We need the loose hand lever of a 311 kN jack. It pumps, and it also opens and shuts the release screw.

Distances run from the lever's inner end, where a stop in the socket holds it. The socket grips the first 67 mm and has room for 25.6 mm across. The pump plunger pushes up 19 mm out from the stop; the socket pivots 11 mm behind it. The plunger needs 9.1 kN at rated load and up to 10.4 kN before the overload valve opens. The hand should give no more than 400 N at rated load.

The release screw has a 10 mm stem standing 18 mm out of its boss, with a cross pin, 4 mm thick and 22 mm long, centred 13 mm from the boss.

The lever stows in a 950 mm locker and lives outdoors. 4,000 a year.

With 835 mm of length the hand works 846 mm from the pivot: 9,140 x 30/846 = 324 N before friction. That leaves something for the seals and for a grip short of the end, and it fits the locker.

A stock S355 tube, 25 x 4 mm, slips into the socket. Bending is greatest at the socket's mouth. When the overload valve opens, the hand gives 369 N: 369 x 768/1,206 = 235 MPa, against a yield of 355.

For the release screw, the inner end has a notch through both walls, 5 mm wide and 8 mm deep. The 17 mm bore passes over the stem and the notch takes the cross pin. This end is hidden in the socket during pumping, where the bending has died away, so the notch costs little strength. The bore's edge at the hand's end is chamfered. Zinc plating keeps rust off.

CAD program (OpenSCAD, mm):

```openscad
// Lever.

$fn = 96;

LEVER_D = 25;
LEVER_WALL = 4;
LEVER_L = 835;
LEVER_BORE = LEVER_D - 2 * LEVER_WALL;
LEVER_BREAK = 1;
KEY_W = 5;      // notch for the release screw's cross pin
KEY_DEPTH = 8;

module lever() {
    rotate_extrude()
        polygon([
            [LEVER_BORE / 2, 0],
            [LEVER_D / 2, 0],
            [LEVER_D / 2, LEVER_L],
            [LEVER_BORE / 2 + LEVER_BREAK, LEVER_L],
            [LEVER_BORE / 2, LEVER_L - LEVER_BREAK]
        ]);
}

module notch() {
    rotate([90, 0, 90])
        linear_extrude(height = 2 * LEVER_D, center = true)
            hull()
                for (side = [-1, 1])
                    translate([0, side * (KEY_DEPTH - KEY_W / 2)])
                        circle(d = KEY_W);
}

difference() {
    lever();
    notch();
}
```
